Design the floor, front and rear of the hull of a solar-panel cleaning crawler that two people carry. It must keep out spray (IP65).

Datum: the glass under the hull's middle; x right, y forward, z up, in mm.
- Side plates: inner faces at x ±136. Deck underside: z 157.
- Roller axles cross the sides at z 31, above the floor. Keep 18 clear of the glass.
- Front wall, outer face y 304: brush pivot, Ø14 spigot at (0, z 74), pushed with 220 N; M20 socket (−22, 141); Ø6.35 aerial socket (48, 133). Inside, a block 180 × 40 × 20, welded all round behind the pivot, takes its M8 screw and closes its hole.
- Rear wall, not beyond y −330: switch cut-out 22 × 30 at (−45, 131); meter 58.5 × 28.5 at (27, 134); M5 screws at x ±57 and ±107, z 82.
- Floor: Ø7.1 standoffs at x ±45, y 39 and 189.
- Level tensioning screws at x ±125.5, z 38, in Ø13 mouths, turned from below the rear. The mouths lie in two solid housings, x ±111 to ±136, which stand inside on floor and rear slope and are welded to the hull from outside.
- An M12 × 1 vent facing down near the front.

Yearly need: 300.

One strip of 3 mm 5052 aluminium makes floor and both ends, so no seam runs between them. It is light, welds well and needs no tool at 300 a year. Laser cutting makes nearly all the openings in the flat.

Four folds with 4 mm inside radius give the profile. The floor's underside lies at z 22, so its top at 25 passes below the axles at 31. The rear slopes up at 30 degrees to z 52. The tensioning screws at z 38 therefore come out through a slope that a key can reach from below. Notches there reach 20.5 mm in from each edge, leaving a land round the 13 mm mouths for a seal weld. The front slopes at 20 degrees to z 40 and carries the vent facing down, where water drains off it.

The holes for socket and aerial have 0.5 mm of play for paint. The pivot's hole is held to 14.2 mm, because it locates the brush.

The part in CadQuery (millimetres):

```python
"""Hull tub."""

from math import cos, pi, radians, sin, tan
import cadquery as cq

SIDES = (-1, 1)  # left, right
PANEL_PLAY = 0.5
CLEAR = {3: 3.4, 4: 4.5, 5: 5.5, 6: 6.6, 8: 9}
M12_FINE = 12
M20_FINE = 20
SMA = 6.35
STANDOFF = {3: 4.2, 4: 7.1}
HULL_X, HULL_Y, DECK_Z = 140, 304, 160  # half width, half length, height
FLOOR_Z = 22
SIDE_T, SKIN_T, SKIN_R = 4, 3, 4
REAR_CHINE_Z, FRONT_CHINE_Z = 52, 40
RAMP = {-1: 30, 1: 20}  # slope of the floor's rear and front end
INSIDE_X, UNDER_DECK = HULL_X - SIDE_T, DECK_Z - SKIN_T
REAR_RAMP_Y = -HULL_Y + (REAR_CHINE_Z - FLOOR_Z) / tan(radians(RAMP[-1]))
FRONT_RAMP_Y = HULL_Y - (FRONT_CHINE_Z - FLOOR_Z) / tan(radians(RAMP[1]))
SWITCH_AT, SWITCH_CUT = (-45, 131), (22, 30)  # KCD4 panel cut-out
METER_AT, METER_CUT = (27, 134), (58.5, 28.5)
REAR_UNIT_X, REAR_UNIT_Z, REAR_UNIT_PITCH = 82, 82, 50  # the two contactors
SOCKET_AT = (-22, 141)
AERIAL_AT = (48, 133)
BREATHER_Y = 276
BELT_PITCH = 8
PITCH_LINE = 0.686
CARCASS = 6
TREAD = 5
IDLER_TEETH = 36
IDLER_R = IDLER_TEETH * BELT_PITCH / (2 * pi) - PITCH_LINE
IDLER_Z = IDLER_R + CARCASS + TREAD
DRAW_X = 125.5
DRAW_DROP = 18
DRAW_MOUTH = 13
DRAW_Z = IDLER_Z - DRAW_DROP
WELD_LAND = 3.5
SHELF_SCREWS = [(s * 45, y) for s in SIDES for y in (39, 189)]
YOKE_LOW = 44
YOKE_HIGH = 104
YOKE_Z = (YOKE_LOW + YOKE_HIGH) / 2
PIVOT_PILOT = 14


def hull_outline(top):
    """The outside of the hull seen from the side, closed at height top."""
    return (
        cq.Workplane("YZ", origin=(-INSIDE_X, 0, 0))
        .polyline([
            (-HULL_Y, top),
            (-HULL_Y, REAR_CHINE_Z),
            (REAR_RAMP_Y, FLOOR_Z),
            (FRONT_RAMP_Y, FLOOR_Z),
            (HULL_Y, FRONT_CHINE_Z),
            (HULL_Y, top),
        ])
        .close()
    )


def ramp_z(end, y):
    """The underside of the rear (-1) or front (1) ramp."""
    return FLOOR_Z + abs(y - (FRONT_RAMP_Y if end > 0 else REAR_RAMP_Y)) * tan(radians(RAMP[end]))


def ramp_plane(end, y, depth=0):
    """On a ramp at y, depth into its sheet; z points into the hull."""
    slope = radians(RAMP[end])
    return cq.Plane(
        origin=(0, y, ramp_z(end, y) + depth / cos(slope)),
        xDir=(1, 0, 0),
        normal=(0, -end * sin(slope), cos(slope)),
    )


# bent sheet, open at the top and sides
cavity = (
    hull_outline(DECK_Z + SKIN_T)
    .offset2D(-SKIN_T)
    .extrude(2 * INSIDE_X)
    .edges("|X and (not >Z)")
    .fillet(SKIN_R)
)
tub = (
    hull_outline(UNDER_DECK)
    .extrude(2 * INSIDE_X)
    .edges("|X and (not >Z)")
    .fillet(SKIN_R + SKIN_T)
    .cut(cavity)
)

# rear wall
tub = (
    tub.copyWorkplane(cq.Workplane("XZ", origin=(0, -HULL_Y, 0)))
    .pushPoints([SWITCH_AT])
    .rect(*SWITCH_CUT)
    .pushPoints([METER_AT])
    .rect(*METER_CUT)
    .pushPoints([(s * REAR_UNIT_X + e * REAR_UNIT_PITCH / 2, REAR_UNIT_Z) for s in SIDES for e in SIDES])
    .circle(CLEAR[5] / 2)
    .cutBlind(-SKIN_T)
)

# front wall
tub = (
    tub.copyWorkplane(cq.Workplane("XZ", origin=(0, HULL_Y, 0)))
    .pushPoints([SOCKET_AT])
    .circle((M20_FINE + PANEL_PLAY) / 2)
    .pushPoints([AERIAL_AT])
    .circle((SMA + PANEL_PLAY) / 2)
    .pushPoints([(0, YOKE_Z)])
    .circle((PIVOT_PILOT + 0.2) / 2)
    .cutBlind(SKIN_T)
)

# notches round the mouths of the draw screws
slope = radians(RAMP[-1])
draw_y = REAR_RAMP_Y - (DRAW_Z - ramp_plane(-1, REAR_RAMP_Y, SKIN_T / 2).origin.z) / tan(slope)
notches = (
    cq.Sketch()
    .push([(s * INSIDE_X, 0) for s in SIDES])
    .rect(
        2 * (INSIDE_X - DRAW_X + DRAW_MOUTH / 2 + WELD_LAND),
        DRAW_MOUTH / sin(slope) + SKIN_T / tan(slope) + 2 * WELD_LAND,
    )
    .reset()
    .vertices()
    .fillet(3)
)
tub = tub.cut(
    cq.Workplane(ramp_plane(-1, draw_y, SKIN_T / 2))
    .workplane(offset=-SKIN_T)
    .placeSketch(notches)
    .extrude(2 * SKIN_T)
)

# M12 x 1
tub = tub.cut(cq.Workplane(ramp_plane(1, BREATHER_Y)).cylinder(3 * SKIN_T, M12_FINE / 2))

tub = tub.cut(
    cq.Workplane("XY", origin=(0, 0, FLOOR_Z))
    .pushPoints(SHELF_SCREWS)
    .cylinder(3 * SKIN_T, STANDOFF[4] / 2)
)

result = tub
```
